Service staff turn this nut to correct a pipette's volume. Its lower face is the stop under which a sprung collar rests. Datum z = 0 is that face at mid setting; mm.

Requirements:
- Adjust 0.8 up and down, 1 mm a turn.
- Handle: bore 20.7 across from z = -1 to 3.1, then an internal thread M22 x 1 upward.
- The collar presses between 12 and 19.4 diameter with 12 to 15 N, and leaves the nut at every full press of the button.
- The setting must hold then too.
- A plunger stem of acetal slides through and needs guiding. At its lowest it is 10.71 across at z = 0 and widens upward by 0.6° a side.
- A tool reaches in from above, round the stem. The button's underside comes down to z = 19.5.
- 50,000 a year, room temperature.

The spring load vanishes at every full press, so thread friction cannot be trusted to hold the setting. An 18 x 1.5 mm rubber O-ring does it. It sits in a groove 18.2 mm across and is squeezed about 15% against the handle's bore, whether the collar pushes or not.

The M22 x 1 thread is 3.6 mm long and starts at z = 3.9. It stands 0.8 mm above the handle's step, which ends the downward adjustment. The flat lower face covers the whole ring on which the collar presses.

The bore is 10.87 mm at its lower end and follows the stem's taper over 9 mm. With the stem at its lowest the play is 0.08 mm a side. The stem is acetal and so, as designed, is the nut: dry, the two would squeak and wear on each other. The nut must be moulded in PBT instead, which slides dry on acetal.

An open channel between thread and bore keeps the walls thin. Four ribs in it, 3 mm high, take the tool. Thread and ring groove are undercuts, so the mould forms them in two slides.

The part in FreeCAD (millimetres):

```python
"""Calibration nut. Its bore follows the stem's taper, and so guides it at every setting."""

import math

import FreeCAD as App
import Part
from FreeCAD import Vector

DRAFT = 0.6  # degrees
SLOPE = math.tan(math.radians(DRAFT))
LEAD = 0.8
LEAST = 50
READING = 100
PER_TURN = 10
STROKE = READING / PER_TURN * LEAD
SINK = (READING - LEAST) / PER_TURN * LEAD
BLOW_OUT = 3
OVERRUN = LEAD / 2  # the volume dial's stops lie half a turn beyond each end of its scale
WALL = 1.6
SHELF_Z = 92.5
SHELF_T = 2.5
CAL_D = 22
CAL_Z = 111
CAL_H = 7.5
CAL_THREAD_L = 3.6
BRAKE_Z = 1.9
BRAKE_ROOT_R = 9.1
BRAKE_BORE_R = 10.35
STEM_Z = SHELF_Z + SINK + OVERRUN
COLLAR_Z = SHELF_Z + SHELF_T + BLOW_OUT
COLLAR_FLOOR = 1.5
SPIGOT_L = COLLAR_Z + COLLAR_FLOOR + STROKE - STEM_Z
STEM_D = 11.2
KNOB_H = 4.7
BEAD_H = 0.8
CAP_Z = 141.5
KNOB_Z = CAP_Z + BEAD_H


def stem_r(z):
    """The button stem, z above its shoulder."""
    return STEM_D / 2 - (KNOB_Z + KNOB_H - WALL - STEM_Z - SPIGOT_L - z) * SLOPE


def half_section(*points):
    """A profile to be revolved, of corners (radius, height) or (radius, height, fillet)."""
    corners = [Vector(point[0], 0, point[1]) for point in points]
    edges = []
    last = corners[-1]  # a sharp corner
    for i, point in enumerate(points):
        corner = corners[i]
        if len(point) == 3:
            radius = point[2]
            back = (corners[i - 1] - corner).normalize()
            ahead = (corners[(i + 1) % len(corners)] - corner).normalize()
            inward = (back + ahead).normalize()
            half = back.getAngle(ahead) / 2
            setback = radius / math.tan(half)
            start, end = corner + back * setback, corner + ahead * setback
            middle = corner + inward * (radius / math.sin(half) - radius)
            edges.append(Part.LineSegment(last, start).toShape())
            edges.append(Part.Arc(start, middle, end).toShape())
            last = end
        else:
            edges.append(Part.LineSegment(last, corner).toShape())
            last = corner
    return Part.Face(Part.Wire(edges))


r, land, top, floor = CAL_D / 2, BRAKE_BORE_R - 0.1, CAL_H + 2, BRAKE_Z + 1.5
bore, groove = stem_r(CAL_Z - SHELF_Z - SHELF_T - COLLAR_FLOOR) + 0.08, (BRAKE_Z - 1, BRAKE_Z + 1)
profile = half_section((bore + 0.4, 0), (land, 0), (land, groove[0]), (BRAKE_ROOT_R, groove[0] + 0.02), (BRAKE_ROOT_R, groove[1] - 0.02), (land, groove[1]),
                       (land, CAL_H - CAL_THREAD_L), (r, CAL_H - CAL_THREAD_L), (r, CAL_H), (r - 1.9, CAL_H), (r - 2, floor, 0.8), (bore + 1.6, floor, 0.5),
                       (bore + 1.5, top), (bore + top * SLOPE, top), (bore, 0.5))
nut = profile.revolve(Vector(0, 0, 0), Vector(0, 0, 1), 360)

# ribs for the calibration tool
rib = Part.makeBox(r - bore - 2, 1.2, 3, Vector(bore + 1, -0.6, floor))
ribs = [rib.rotated(Vector(0, 0, 0), Vector(0, 0, 1), angle) for angle in (45, 135, 225, 315)]

result = nut.multiFuse(ribs).removeSplitter()
Part.show(result)
```
